- Covers the top of a centrifuge rotor, guides two plates into their chambers and gives a place to balance the rotor. 3,000 rpm.
- Datum: rotor axis, and the rotor body's flat top at z=0, mm.
- Chamber mouths: x=±35.3 to ±61, y ±44.1. Plates, 85.48 wide and up to 21 thick, go in from above.
- Body: clearance holes for 2.9 screws from below at (±20,±56), through 3 mm.
- Spindle: 12 across, through the middle. A hand knob with a face 21 across clamps down at z=10 with about 500 N, which must pass into the body.
- Leaf springs, 12 wide and 0.5 thick, lie on the body from x=±20 to the mouths, held by screws with heads up to z=2.9 at x=±24.5.
- Case opening: radius 85.5; the rotor sways 4.
- Washed by hand, alcohol. 3,000 a year.

Spinning hardly loads this part: at 81 radius the rim runs at 25 m/s, and 1,050 x 25² gives under 0.7 MPa for a plain ring, which the slots raise a few times. ABS, moulded 2.5 thick, is ample. It is fed round the bore, so that it fills evenly and starts close to balance.

The knob's 500 N goes straight down a central boss, 17 outside and 12.2 inside, onto the body: about 4.5 MPa. Four more bosses take the screws.

Each slot is 26 x 88 with a bevelled edge. A skirt round it leads the plate down to the chamber and stops 0.7 above the body, which lets the leaf pass beneath. The skirts' corners are rounded outside to a radius of 1.8. Sharp, the four next to the rim would miss it by only 0.2 to 0.4, and mould steel that thin won't last. Rounded, they leave about 0.9 of steel and keep the skirt's wall.

The radius of 81 leaves 4.5 to the case, just over the sway. The rim hangs down to z=1 and has twelve short ribs inside. Between them sits the putty that balances the finished rotor.

The model, in build123d:

```python
"""Rotor disc. Built from its top."""

import math
from build123d import *

DRAFT = 0.6
PILOT_D = 12
DISC_R = 81
DISC_T = 2.5
DISC_H = 9
SEAT_D = 24
SEAT_H = 1
SLOT_X, SLOT = 48.5, (26, 88)
BALANCE_RIBS = 12
DISC_SCREWS = (40, 112)
RETAINER_T = 0.5
PILOT = 2.3
BOSS = 6.4
LOW = (Align.CENTER, Align.CENTER, Align.MIN)


def tan(degrees):
    return math.tan(math.radians(degrees))


def post(d, root, tip, draft=DRAFT):
    """A round post or core pin along z, d across at its tip and wider toward its root."""
    radii = (d / 2 + abs(tip - root) * tan(draft), d / 2)
    return Solid.make_cone(*radii[::1 if tip > root else -1], abs(tip - root), Plane.XY.offset(min(root, tip)))


def rib(x0, x1, y0, y1, root, tip, draft=DRAFT):
    """A rib or steel blade along z, of these sizes at its tip and wider toward its root."""
    grow = 2 * abs(tip - root) * tan(draft)
    ends = [Face.make_rect(abs(x1 - x0) + g, abs(y1 - y0) + g, Plane(((x0 + x1) / 2, (y0 + y1) / 2, z))) for z, g in ((root, grow), (tip, 0))]
    return Solid.make_loft([end.outer_wire() for end in ends], ruled=True)


def level(part, z):
    """The edges that lie flat at height z."""
    return part.edges().filter_by(lambda e: abs(e.bounding_box().min.Z - z) < 0.01 and abs(e.bounding_box().max.Z - z) < 0.01)


with BuildPart() as disc:
    with BuildSketch(Plane.XZ) as section:
        Polygon((0, 0), (0, -DISC_T), (DISC_R - DISC_T - 0.2, -DISC_T), (DISC_R - DISC_T, 1 - DISC_H), (DISC_R, 1 - DISC_H), (DISC_R - 0.2, 0), align=None)
        fillet(section.vertices().sort_by_distance((DISC_R, 0, 0))[0], 4)
        fillet(section.vertices().sort_by_distance((DISC_R - DISC_T - 0.2, -DISC_T, 0))[0], 1.5)
    revolve(axis=Axis.Z)
    Cylinder(SEAT_D / 2, SEAT_H, align=LOW)
    add(post(PILOT_D + 5, -1, -DISC_H))
    add(post(PILOT_D + 0.2, -DISC_H, SEAT_H), mode=Mode.SUBTRACT)
    with GridLocations(*DISC_SCREWS, 2, 2):
        add(post(BOSS, -1, -DISC_H))
        add(post(PILOT, -DISC_H, -1.8, 0.3), mode=Mode.SUBTRACT)
    with PolarLocations(DISC_R - DISC_T, BALANCE_RIBS, 180 / BALANCE_RIBS):  # they hold the putty with which the whole rotor is balanced
        add(rib(-4, 1, -0.7, 0.7, 0.5 - DISC_T, 1.5 - DISC_H))
    skirt_h = DISC_H - 1 - RETAINER_T - 0.2
    skirt_t = 1.8 + skirt_h * tan(DRAFT)  # at its root
    with BuildSketch(Plane.XY.offset(-1)), Locations((-SLOT_X, 0), (SLOT_X, 0)):
        RectangleRounded(SLOT[0] + 2 * skirt_t, SLOT[1] + 2 * skirt_t, skirt_t)  # sharp corners would leave the mould's steel too thin next to the rim
    extrude(amount=-skirt_h, taper=DRAFT)
    with Locations((-SLOT_X, 0), (SLOT_X, 0)):
        add(rib(-SLOT[0] / 2, SLOT[0] / 2, -SLOT[1] / 2, SLOT[1] / 2, 0, -DISC_H), mode=Mode.SUBTRACT)
    chamfer(level(disc, 0).filter_by(GeomType.CIRCLE, reverse=True), 0.6)

result = disc.part
```
